Design the end cap of a robot's shoulder drum. It keeps dust out and comes off for work on the motor plugs inside, with nothing but a hex key, even after years in place.

The drum's end face is the datum. It is a flat ring, Ø147 outside, with a Ø116 bore 8 deep, chamfered 0.5 at its mouth. Six M4 threads, 9 deep, are evenly spaced at radius 64. Inside, a cable bundle bends round and stands up to 8 mm out past the end face, within 50 mm of the axis. It must not rub.

Nothing limits the space outside, but people pass close by, so no sharp corners. There is no load except knocks. 120 a year.

This is a round lid with a sealed fit, so I turn it from 6061, then tumble and paint it.

A spigot of Ø115.8 enters the bore by 5 mm. Its groove, Ø113.6 at the root, holds an O-ring of 1.5 mm cord. The gap there is 1.2 mm, a squeeze of 20%.

The cap is 21 mm high and hollow to 17, so the cables keep 9 mm of air. The end wall is 4 mm. The ring outside the hollow stays thick, because the screws pass through it. Their heads sink 8 mm, and M4x20 screws reach 7 mm into the drum.

An O-ring and old paint can hold a cap fast. Two M4 threads between the screw holes take two of the cap's own screws, which press on the drum's face and push it off. The outer edge has a 9 mm radius.

CAD program (CadQuery, mm):

```python
"""Drum cap."""

import math
import cadquery as cq

DRAFT = 1.2
CLEAR = {2: 2.4, 2.5: 2.9, 3: 3.4, 4: 4.5, 5: 5.5, 6: 6.6, 10: 11}
CAP_HEAD = {2: (3.8, 1.5), 2.5: (4.5, 2), 3: (5.5, 2.5), 4: (7, 3), 5: (8.5, 4), 6: (10, 5), 10: (16, 8)}  # diameter, key
DRUM_R = 75
DRUM_FAR = -72
DRUM_CAP = 21
DRUM_MOUTH = 116
DRUM_SCREW_R = 64


def drum_radius(y):
    return DRUM_R - abs(y) * math.tan(math.radians(DRAFT))


def cap_design(r, height, mouth, screw_r, screw, edge, wall, seat):
    """An end cap on its face at z = 0, with a spigot and an O-ring in the housing's mouth. Two of its own screws, run into the jacking threads, push it off."""
    spigot, inside, sink = mouth / 2 - 0.1, mouth / 2 - 5, (CAP_HEAD[screw][0] + 1, height - seat)
    section = [(inside, -5), (spigot, -5), (spigot, 0), (r, 0), (r - 0.5, height), (0, height), (0, height - wall), (inside, height - wall)]

    cap = cq.Workplane("XZ").polyline(section).close().revolve(360, (0, 0, 0), (0, 1, 0))
    cap = cap.edges(">Z").fillet(edge)
    cap = cap.edges(cq.selectors.NearestToPointSelector((0, 0, height - wall))).fillet(3)
    cap = cap.edges("%CIRCLE").edges(cq.selectors.RadiusNthSelector(-1)).chamfer(0.5)
    cap = cap.edges("<Z").edges(cq.selectors.RadiusNthSelector(0)).chamfer(0.5)
    cap = cap.edges("<Z").edges(cq.selectors.RadiusNthSelector(-1)).chamfer(0.8)

    # O-ring groove
    groove = (
        cq.Workplane("XY", origin=(0, 0, -3.5))
        .circle(mouth / 2 + 1)
        .circle((mouth - 2.4) / 2)
        .extrude(2)
    )
    cap = cap.cut(groove)

    # screws
    cap = (
        cap.faces(">Z").workplane(origin=(0, 0, 0))
        .polarArray(screw_r, 0, 360, 6)
        .cboreHole(CLEAR[screw], *sink)
    )

    # jacking threads
    return (
        cap.faces(">Z").workplane(origin=(0, 0, 0))
        .polarArray(screw_r, 90, 360, 2)
        .cboreHole(screw, *sink)
    )


DRUM_CAP_SEAT = 13

result = cap_design(drum_radius(DRUM_FAR), DRUM_CAP, DRUM_MOUTH, DRUM_SCREW_R, 4, 9, 4, DRUM_CAP_SEAT)
```
